- Closes a mower's sealed tub from above and carries its outer shell.
- Datum: the tub's seal face is z = 0; x = 0 is the middle and y = 0 the rear axle, nose toward −y.
- Tub wall outline (half): (128, −476), (128, 89), (92, 89), (92, 62), with corner radii of 50, 22, 9 and 15. A 4 mm seal cord lies 1 mm outside it, in a groove 3 deep.
- Tub screw bosses for ST4.2, all at ±x: (45, −484.5), (119.5, −467.5), (138, −390), (138, −275), (138, −165), (138, −62), (138, 58), (26, 72).
- Shell bosses for ST4.2, ±x, with height: (62, 79, 50), (146, −92, 47), (147, −225, 40), (146, −325, 23). They are screwed from below.
- Contents reach z = 35 within x ±106, y −299 to 47, and z = 44 over gears within x ±23, y −184 to −121.
- A 150 N press arrives through two shell props that end at z = 41, at (±12, −6).
- Hosed down, IPX5; the air inside must breathe. 20,000 a year.

The lid has to seal a long outline and also hold up the shell, so I keep the two jobs apart. The shell stands on eight hollow towers outside the seal cord. Their screws go up from below through 12 mm wells, and none of them pierces the dry room.

PP-GF30 is stiff enough and takes up no water, and the shape draws from a two-plate mould. The wall is 3.6 mm. A flat flange follows the tub 5.5 mm outside its wall and presses the cord to 3 mm, with sixteen screws to keep that even.

Over the contents the lid rises in two steps, 37 mm inside over the cables and 46.5 over the gears, so only a small patch stands tall. The top of the first step is at 40.6, just 0.4 under the props, so a press on the shell soon finds support. The low front has three ribs, 4 high. A 9 mm hole takes a membrane vent.

CAD program (CadQuery, mm):

```python
"""Lid. Here z is counted from the ground, so the tub's seal face, the brief's z = 0, lies at z = 168; x and y are the brief's."""

import math
import cadquery as cq

SIDES = (1, -1)
DRAFT = 1.0  # of bosses, ribs and pockets
CORNER_R = 1.8
CLEAR_4 = 4.6
SHELL_SCREWS = [(s * x, y, z) for s in SIDES for x, y, z in ((62, 79, 218), (146, -92, 215), (147, -225, 208), (146, -325, 191))]
LID_Z = 168
LID_WALL = 3.6
LID_EAR = 2.8
TUB_LEFT = [(128, -476, 50), (128, 89, 22), (92, 89, 9), (92, 62, 15)]
FLANGE = 5.5
LID_BOSSES = [(45, -484.5, 90), (119.5, -467.5, 135), *[(138, y, 180) for y in (-390, -275, -165, -62, 58)], (26, 72, 270)]  # x, y and the way to the wall
LID_SCREWS = [(s * x, y) for s in SIDES for x, y, _ in LID_BOSSES]
DOME, DOME_Z, GEAR_DOME_Z = [(108, -304, 20), (108, 52, 14)], 205, 214.5
VENT = (-60, -60, DOME_Z)
VENT_D = 9
CUTTER_Y = -237
SCREW_Y = 76


def tan(degrees):
    return math.tan(math.radians(degrees))


def outline(corners, grow=0.0, z=0.0):
    """The anticlockwise wire through square corners (x, y, radius), moved outward by grow."""
    spots = [cq.Vector(x, y, 0) for x, y, _ in corners]
    path = cq.Workplane("XY", origin=(0, 0, z))
    for k, p in enumerate(spots):
        a, b = (spots[k - 1] - p).normalized(), (spots[(k + 1) % len(spots)] - p).normalized()
        out = grow if b.cross(a).z > 0 else -grow
        r = corners[k][2] and corners[k][2] + out
        p = p - (a + b) * out
        start = p + a * r
        path = path.lineTo(start.x, start.y) if k else path.moveTo(start.x, start.y)
        if r:
            path = path.threePointArc(p + (a + b) * (r * (1 - math.sqrt(0.5))), p + b * r)
    return path.close().val()


def rect(length, width, r=0, x=0, y=0):
    return [(x + a * length / 2, y + b * width / 2, r) for a, b in ((1, -1), (1, 1), (-1, 1), (-1, -1))]


def both_sides(left):
    """The corners of a symmetric outline from those at +x, listed from -y to +y."""
    return [*left, *[(-x, y, r) for x, y, r in reversed(left)]]


def drafted(corners, z0, z1, grow=0.0, draft=DRAFT):
    """A prism that has its size at z0 and narrows toward z1."""
    return cq.Solid.makeLoft([outline(corners, grow, z0), outline(corners, grow - abs(z1 - z0) * tan(draft), z1)], True)


def peg(d, z0, z1, spots, draft=DRAFT):
    """Round bosses at the spots, d across at z0 and narrowing toward z1."""
    height = abs(z1 - z0)
    cone = cq.Solid.makeCone(d / 2, d / 2 - height * tan(draft), height, cq.Vector(0, 0, z0), cq.Vector(0, 0, z1 - z0))
    return cq.Workplane("XY").pushPoints(spots).eachpoint(lambda at: cone.moved(at))


def rod(d, z0, z1, spots):
    return cq.Workplane("XY", origin=(0, 0, z0)).pushPoints(spots).circle(d / 2).extrude(z1 - z0)


def inside_corners(body, *heights):
    """The edges at which a level face at one of the heights meets a wall in a sharp hollow."""
    def level(face):
        return any(abs(face.Center().z - z) < 0.01 for z in heights)

    floors = body.faces("+Z").filter(level).vals()
    ceilings = body.faces("-Z").filter(level).vals()
    feet = [edge for face in floors for wire in face.innerWires() for edge in wire.Edges()]
    return feet + [edge for face in ceilings for edge in face.outerWire().Edges()]


TUB = both_sides(TUB_LEFT)


def make_lid():
    """Closes the tub, and carries the shell on hollow towers outside the seal."""
    dome, gears = both_sides(DOME), rect(62, 82, 14, 0, CUTTER_Y + SCREW_Y + 10)
    lid = cq.Workplane(obj=drafted(TUB, LID_Z, LID_Z + LID_WALL, FLANGE))
    lid = lid.union(peg(12, LID_Z, LID_Z + LID_WALL, LID_SCREWS))
    for plan, foot, top in ((dome, LID_Z, DOME_Z), (gears, DOME_Z, GEAR_DOME_Z)):
        lid = lid.union(drafted(plan, foot + 1, top + LID_WALL, LID_WALL, 3))
        lid = lid.faces(">Z").edges().fillet(CORNER_R + LID_WALL)
    for y in (-455, -420, -340):
        lid = lid.union(drafted(rect(170, 2, 0, 0, y), LID_Z + 1, LID_Z + LID_WALL + 4))
    for x, y, z in SHELL_SCREWS:
        pad = rect(30, 22, 8, x - math.copysign(4, x), y) if abs(x) > 100 else rect(22, 30, 8, x, y - 4)
        lid = (
            lid.union(drafted(pad, LID_Z, LID_Z + LID_WALL))
            .union(peg(17.5, LID_Z + 1, z, [(x, y)]))
            .cut(peg(12, LID_Z - 1, z - 3, [(x, y)]))
            .cut(rod(CLEAR_4, z - 4, z + 1, [(x, y)]))
        )
    lid = lid.cut(drafted(dome, LID_Z - 1, DOME_Z, 0.1, 3))
    lid = lid.cut(drafted(gears, DOME_Z - 1, GEAR_DOME_Z, 0.1, 3))
    lid = lid.newObject(inside_corners(lid, LID_Z + LID_WALL, DOME_Z, DOME_Z + LID_WALL, GEAR_DOME_Z)).fillet(CORNER_R)
    return (
        lid.cut(peg(8.8, LID_Z + LID_WALL, LID_Z + LID_EAR, LID_SCREWS, 3))
        .cut(rod(CLEAR_4, LID_Z - 1, LID_Z + 5, LID_SCREWS))
        .cut(rod(VENT_D, -1, LID_WALL + 1, [VENT]))
    )


result = make_lid()
```
